Eight contact springs of an RJ45 socket have to be held as one unit while their tails are soldered into a circuit board, and kept in line afterwards with guide slots that leave each spring only 0.07 mm a side. With depths from the socket's face and heights from the body's underside, the board's underside is 13.4 mm up, rails lie below at 11.2 mm, and the bay's side walls stand 11.92 mm apart at 5.5 mm deep and 12.01 mm at 10.6 mm. The springs are 0.4 mm strip, 0.46 mm wide at 1.02 mm pitch; their legs fall rearward at 8 degrees, from 12.6 mm up at 5.5 mm deep, and turn up into the board alternately at 7.5 and 9.5 mm, and ahead of 5.5 mm they must stay free to bend. The material must be V-0, and 1,000,000 are needed a year.

Moulding the piece round the springs fixes all eight in one shot, where pressing them into a finished bar would take eight fits. The resin is PBT-GF30 V0, which stands a few seconds of wave or selective soldering on the board's far face. It melts at about 225 °C, so the board must not go through a lead-free reflow oven with the bar in place.

- **Width, 11.8 mm:** this leaves 0.06 mm a side at the front of the bay and 0.11 mm at the rear, so the ends of the bar centre the springs on their slots.
- **Length, 5.5 to 10.6 mm deep:** the front edge leaves the legs free to bend. The rear edge lies 0.9 mm behind the last tails.
- **Height, 11.3 to 13.4 mm:** the top meets the board, and the underside clears the rails by at least 0.1 mm. The lowest leg still has about 0.65 mm of resin under it.
- **Edges:** 0.4 mm chamfers on the upright corners and 0.3 mm round the underside lead the bar into the bay.

The part in FreeCAD (millimetres):

```python
"""Carrier. Moulded round the legs and the bends of the tails. Its ends centre the springs on their guide slots"""

from math import cos, radians, tan

import FreeCAD as App
import Part
from FreeCAD import Vector

FIT = 0.05
GAP = 0.1
INSIDE_R = 0.3
LEAD_IN = 0.4
PITCH = 1.02
PINS = [(n - 3.5) * PITCH for n in range(8)]
BAY_W = 11.85
RAIL_TOP = 11.2
BOARD_T = 0.8
BOARD_Z = 13.4
BOARD_TOP = BOARD_Z + BOARD_T
TAIL_ROWS = (7.5, 9.5)
TAIL_OUT = 0.25
CARRIER_W, CARRIER_Y, CARRIER_Z = BAY_W - FIT, (5.5, 10.6), RAIL_TOP + GAP
STRIP, STRIP_BEND = 0.4, 0.8  # thickness and inside radius
BEAM_W = 0.46
TURN_Y, LEG_Z, LEG_ANGLE = 1.7, 13.1, 8


def slope(run, angle):
    return run * tan(radians(angle))


def leg(y, below=0):
    """A point on the middle of a contact's leg, or so far under it."""
    return y, LEG_Z - slope(y - TURN_Y, LEG_ANGLE) - below / cos(radians(LEG_ANGLE))


def fillet_nearest(shape, point, radius):
    """Round the edge whose middle is nearest to the point."""
    edge = min(shape.Edges, key=lambda e: e.CenterOfMass.distanceToPoint(point))
    return shape.makeFillet(radius, [edge])


def contact(row):
    """The solder tail and the leg, as far as the return bend."""
    half = STRIP / 2
    top = BOARD_TOP + TAIL_OUT
    outside, inside = leg(row + half, half), leg(row - half, -half)
    outline = [
        (row + half, top), outside, leg(TURN_Y, half),
        leg(TURN_Y, -half), inside, (row - half, top),
    ]
    points = [Vector(-BEAM_W / 2, y, z) for y, z in outline]
    profile = Part.Face(Part.makePolygon(points + points[:1]))
    strip = profile.extrude(Vector(BEAM_W, 0, 0))
    strip = fillet_nearest(strip, Vector(0, *outside), STRIP_BEND + STRIP)
    return fillet_nearest(strip, Vector(0, *inside), STRIP_BEND)


def make_short_contact():
    """Lines 1, 3, 5 and 7"""
    return contact(TAIL_ROWS[0])


def make_long_contact():
    """Lines 2, 4, 6 and 8"""
    return contact(TAIL_ROWS[1])


def contact_row():
    """The eight contacts of one socket."""
    kinds = make_short_contact(), make_long_contact()
    return [kinds[n % 2].translated(Vector(x, 0, 0)) for n, x in enumerate(PINS)]


front, rear = CARRIER_Y
carrier = Part.makeBox(
    CARRIER_W, rear - front, BOARD_Z - CARRIER_Z,
    Vector(-CARRIER_W / 2, front, CARRIER_Z),
)
uprights = [e for e in carrier.Edges if abs(e.Vertexes[0].Z - e.Vertexes[1].Z) > 0.01]
carrier = carrier.makeChamfer(LEAD_IN, uprights)
bottom = min(carrier.Faces, key=lambda f: f.CenterOfMass.z)
carrier = carrier.makeChamfer(INSIDE_R, bottom.Edges)
for spring in contact_row():
    carrier = carrier.cut(spring)

result = carrier
Part.show(result)
```
